One of three small motors in a robot's elbow drives the bending of the wrist. You design the gear on its shaft. All lengths count from the motor's flange face.

Shaft: 8 mm, ends at 25, 3 mm key. A centring boss stands 3 mm out. The mate has 34 teeth of module 1, 20°, on an axis 30.5 mm away, with its teeth from 24.5 to 30.5. Two other gears turn on that same axis and must not be touched in service: one 36 mm across, with teeth like the mate's, between 17 and 23, one 56 mm across from 38 on.

For repairs the motor leaves through its 30 mm pilot bore, gear included. The torque is 0.48 N m, with peaks of 1.44, reversing, at up to 6,500 rpm in grease. Yearly need: 2,000.

The mate lies almost wholly beyond the end of the shaft, so the gear is a long hub with a narrow rim at its far end.

An axis distance of 30.5 leaves 27 teeth. They measure 29 over the tips and just pass the 30 mm bore. The rim runs from 24 to 31, half a millimetre past the mate on both sides. It can't reach back past 23: 14.5 of tip radius plus the 18 of the neighbouring gear is more than 30.5, so teeth further back would mesh with it. When the motor is taken out or put in, they only slide through its gaps. The hub, 20 across from 5 to 24, passes the same neighbour with 2.5 to spare.

At peak torque the tooth force is 1.44 / 0.0135 = 107 N, about 50 MPa at the root over the mate's 6 mm. Hobbed 16MnCr5, case-hardened and ground, gives the wear life. The keyway is broached right through, and an M4 set screw at 14 holds the hub on the shaft.

The part in build123d (millimetres):

```python
"""Bend pinion."""

from collections import namedtuple
from math import acos, cos, pi, radians, sin, tan
from build123d import *

FORE, AFT, LEFT, RIGHT, UP, DOWN = (Vector(v) for v in [(1, 0, 0), (-1, 0, 0), (0, 1, 0), (0, -1, 0), (0, 0, 1), (0, 0, -1)])
Gear = namedtuple("Gear", "module teeth bore hub_d hub rim screw")  # hub, rim: from and to along the axis; screw: place of the set screw
Motor = namedtuple("Motor", "square length cap pilot pcd m ear shaft reach key mouth out")  # mouth, out: where its sockets open, and which way
Key = namedtuple("Key", "width length sunk")  # DIN 6885 A, as high as it is wide; sunk: its depth in the shaft


def at(point, way, turn=0):
    """The place of a piece whose own z points along way."""
    way = Vector(way).normalized()
    across = LEFT if abs(way.X) > 0.999 else FORE - way * way.X
    return Plane(point, across, way).location * Rot(Z=turn)


CLEAR = {3: 3.4, 4: 4.5, 5: 5.5, 6: 6.6, 8: 9, 10: 11, 16: 18}
SINK = {3: 6, 4: 8, 5: 10, 6: 11, 8: 15, 10: 18, 16: 32}
LEAD_IN = 0.5
BACKLASH = 0.06
MOTOR_150 = Motor(40, 108, 22, 30, 46, 4, 5, 8, 25, 3, -24, DOWN)
HUB_KEY = Key(2, 8, 1.2)
BEND_PINION = Gear(1, 27, 8, 20, (5, 24), (24, 31), 14)


def turned(profile, place=Location()):
    """A body of revolution about z through (radius, z)."""
    return Solid.revolve(Face(Wire.make_polygon([(r, 0, z) for r, z in profile])), 360, Axis.Z).moved(place)


def rod(start, way, d, length):
    return Solid.make_cylinder(d / 2, length, Plane(at(start, way)))


def block(x0, x1, y0, y1, z0, z1):
    return Solid.make_box(x1 - x0, y1 - y0, z1 - z0, Plane((x0, y0, z0)))


def cut(*tools):
    add(list(tools), mode=Mode.SUBTRACT)


def clear(bolts, sunk=0):
    """Clearance holes through the grip, counterbored so far above it."""
    r, sink = CLEAR[bolts.m] / 2, SINK[bolts.m] / 2
    top = [(r, bolts.grip), (sink, bolts.grip), (sink, bolts.grip + sunk), (0, bolts.grip + sunk)] if sunk else [(r, bolts.grip + 1), (0, bolts.grip + 1)]
    cut(*[turned([(0, -1), (r, -1), *top], at(p, bolts.up)) for p in bolts.spots])


def key_top(bore_d, width):
    """How far a hub's DIN 6885 keyway reaches from its axis."""
    return bore_d / 2 + {2: 1, 3: 1.4, 6: 2.8}[width]


def hub_keyway(bore_d, width=HUB_KEY.width):
    return block(0, key_top(bore_d, width), -width / 2, width / 2, -20, 60)


def toothed(gear):
    """The outline of an involute spur gear, 20 degrees, with a tooth on x."""
    pitch = gear.module * gear.teeth / 2
    base, root, tip = pitch * cos(radians(20)), pitch - 1.25 * gear.module, pitch + gear.module
    involute = lambda r: tan(acos(min(base / r, 1))) - acos(min(base / r, 1))
    half = lambda r: (pi * gear.module / 2 - BACKLASH) / (2 * pitch) + involute(pitch) - involute(r)
    point = lambda r, angle: Vector(r * cos(angle), r * sin(angle))
    foot, step, edges = max(base, root), 2 * pi / gear.teeth, []
    for a in (k * step for k in range(gear.teeth)):
        for s in (-1, 1):
            edges.append(Edge.make_three_point_arc(*(point(r, a + s * half(r)) for r in (foot, pitch, tip))))
            if foot > root:
                edges.append(Edge.make_line(point(root, a + s * half(root)), point(foot, a + s * half(foot))))
        edges.append(Edge.make_three_point_arc(*(point(tip, a + s * half(tip)) for s in (-1, 0, 1))))
        edges.append(Edge.make_three_point_arc(point(root, a + half(root)), point(root, a + step / 2), point(root, a + step - half(root))))
    return Face(Wire(edges))


def gear_profile(gear, pilot=0):
    """The turned blank: rim, hub, and the recess that centres it on a reducer's input."""
    tip, r, (low, high) = gear.module * (gear.teeth / 2 + 1), gear.bore / 2, gear.rim
    if not gear.hub:
        return [(r, 0), (pilot / 2, 0), (pilot / 2, low + LEAD_IN), (pilot / 2 + LEAD_IN, low), (tip, low), (tip, high), (r, high)]
    steps = sorted([(gear.hub, gear.hub_d / 2), (gear.rim, tip)])
    outside = [(radius, z) for span, radius in steps for z in span]
    low, high = outside[0][1], outside[-1][1]
    return [(r, low + 0.3), (r + 0.3, low), *outside, (r + 0.3, high), (r, high - 0.3)]


def set_screw_m(gear):
    return 6 if gear.hub_d > 30 else 4


def set_screw_way(key):
    """A hub's set screw stands over its key, and a motor pinion's beside it."""
    return FORE if key == HUB_KEY.width else LEFT


gear = BEND_PINION
key = MOTOR_150.key
pilot = 0
bolts = None

with BuildPart() as wheel:
    with BuildSketch(Plane.XY.offset(gear.rim[0])):
        add(toothed(gear))
    extrude(amount=gear.rim[1] - gear.rim[0])
    if gear.hub:
        add(rod((0, 0, gear.hub[0]), UP, gear.hub_d, gear.hub[1] - gear.hub[0]))
    add(turned([(r + 1 if r >= gear.hub_d / 2 > 0 or r > gear.module * gear.teeth / 2 else r, z) for r, z in gear_profile(gear, pilot)]), mode=Mode.INTERSECT)
    if key:
        cut(hub_keyway(gear.bore, key))
    if gear.screw:
        cut(rod((0, 0, gear.screw), set_screw_way(key), set_screw_m(gear), gear.hub_d))
    if bolts:
        clear(bolts, 10)

result = wheel.part
```
